One end of an underwater camera slider hangs from a four-legged stand. This part joins the legs to the levelling bowl. Datum: the bowl's axis, on the part's upper face.

- Bowl, above: 87.6 mm spigot, 4.5 mm deep, three M4 threads on a 100 mm circle, at 60°, 180° and 300° from X towards Y. Keep 88 mm clear for the ball.
- Stiffening collar, below: 144 mm outside, 88 mm bore, four M5 threads on a 132 mm circle, at 45°, 135°, 225° and 315°. Three 8 mm holes in it take the heads of the bowl's screws.
- Leg lugs, below: centred at X ±205, Y ±85. Each seat is 25 mm in X and 98 mm in Y, with two M6 threads 64 mm apart along Y.
- Zinc anode: M5 at X 0, Y 110, below.

Worst case, one leg takes a person's whole lean and puts 181 N m into its lug, about Y. The stand is carried by hand and stands in sea water. Yearly need: five.

All the interfaces are parallel faces, so a flat 10 mm plate of 6061-T6 serves. It is laser-cut, its holes are finished by machine, and it is anodised with masked areas.

At 435 x 284 mm its short edges are flush with the lugs. Two 106 x 200 mm windows take out mass and give divers a grip. They leave a 42 mm wide rail along each long edge. Left sharp from the laser, the windows' edges can cut wet hands, so they are rounded by 1 mm, and the outline's edges are broken by 0.3 mm, before the plate is anodised.

The rails are the weak section. A lug at Y 85 loads the nearer rail, at Y 121, with (85 + 121) / 242 = 85% of its moment: 0.85 × 181 000 / (42 × 10² / 6) = 220 MPa. Proof strength is about 276 MPa, so the margin is small and needs a load test. Window corners have a 15 mm radius.

The eight lug holes are 8.4 mm, for M8 screws. Each lug's two screws stand in the middle of a 25 mm seat, 12.2 mm from where the plate's broken edge begins, so in the worst case each must hold 181 000 / 12.2 / 2 = 7.4 kN. An M6 in A4-70 stainless is tightened to only about 6 kN, a fifth too little, and the seat would gape. An M8 is tightened to about 11 kN, half as much again as it needs: at the full lean the seat's far edge may still lift slightly, but the lug can't tip. The lugs' designer is asked to tap them M8 instead of M6, in the same places and 17 mm deep, for screws 25 mm long.

The middle web stays 144 mm wide, which matches the collar below. All screws pass through clearance holes, except the anode's thread.

The model, in FreeCAD:

```python
"""Bridge plate. Origin at the levelling ball's centre, on the bowl's axis, 32.5 mm below the plate's upper face."""

import math
import FreeCAD as App
import Part
from FreeCAD import Vector

BOWL_SEAT = 32.5
BOWL_PCD = 100
BOWL_BORE = 88
ARM_T = 25
LUG_X = 205
LUG_Y = 85
LUG_SCREW = 32
BRIDGE_L, BRIDGE_W, PLATE = 2 * LUG_X + ARM_T, 284, 10
WINDOW_X, WINDOW_L, WINDOW_W = 125, 106, 200
WINDOW_ROUND, EDGE_BREAK = 1, 0.3  # the windows are hand grips
COLLAR_PCD = 132
BRIDGE_ANODE_Y = 110
CLEAR = {3: 3.4, 4: 4.5, 5: 5.5, 6: 6.6, 8: 8.4, 10: 10.5}
SIDES = (1, -1)
UNDERSIDE = BOWL_SEAT - PLATE


def polar(r, degrees, z=0):
    return Vector(r * math.cos(math.radians(degrees)), r * math.sin(math.radians(degrees)), z)


def rounded_block(x, length, width, r):
    """A block as thick as the plate, centred on (x, 0), with its upright edges rounded."""
    block = Part.makeBox(length, width, PLATE, Vector(x - length / 2, -width / 2, UNDERSIDE))
    return block.makeFillet(r, [e for e in block.Edges if e.BoundBox.ZLength > PLATE / 2])


def flat_edges(shape):
    return [e for e in shape.Edges if e.BoundBox.ZLength < 0.01]


def drill(places, d):
    return [Part.makeCylinder(d / 2, PLATE, p) for p in places]


BRIDGE_ANODE = Vector(0, BRIDGE_ANODE_Y, UNDERSIDE)
COLLAR_SCREWS = [polar(COLLAR_PCD / 2, 45 + 90 * k, UNDERSIDE) for k in range(4)]
BOWL_SCREWS = [polar(BOWL_PCD / 2, 60 + 120 * k, UNDERSIDE) for k in range(3)]
BRIDGE_SCREWS = [Vector(s * LUG_X, y + t * LUG_SCREW, UNDERSIDE) for s in SIDES for y in (-LUG_Y, LUG_Y) for t in SIDES]

plate = rounded_block(0, BRIDGE_L, BRIDGE_W, 5)
plate = plate.makeChamfer(EDGE_BREAK, flat_edges(plate))

plate = plate.cut([rounded_block(x, WINDOW_L, WINDOW_W, 15) for x in (-WINDOW_X, WINDOW_X)])
window_edges = [e for e in flat_edges(plate) if abs(abs(e.CenterOfMass.x) - WINDOW_X) < WINDOW_L / 2 + 0.1]
plate = plate.makeFillet(WINDOW_ROUND, window_edges)

holes = drill([Vector(0, 0, UNDERSIDE)], BOWL_BORE)
holes += drill(BOWL_SCREWS, CLEAR[4])
holes += drill(BRIDGE_SCREWS, CLEAR[8])
holes += drill(COLLAR_SCREWS, CLEAR[5])
holes += drill([BRIDGE_ANODE], 5)

result = plate.cut(holes)
Part.show(result)
```
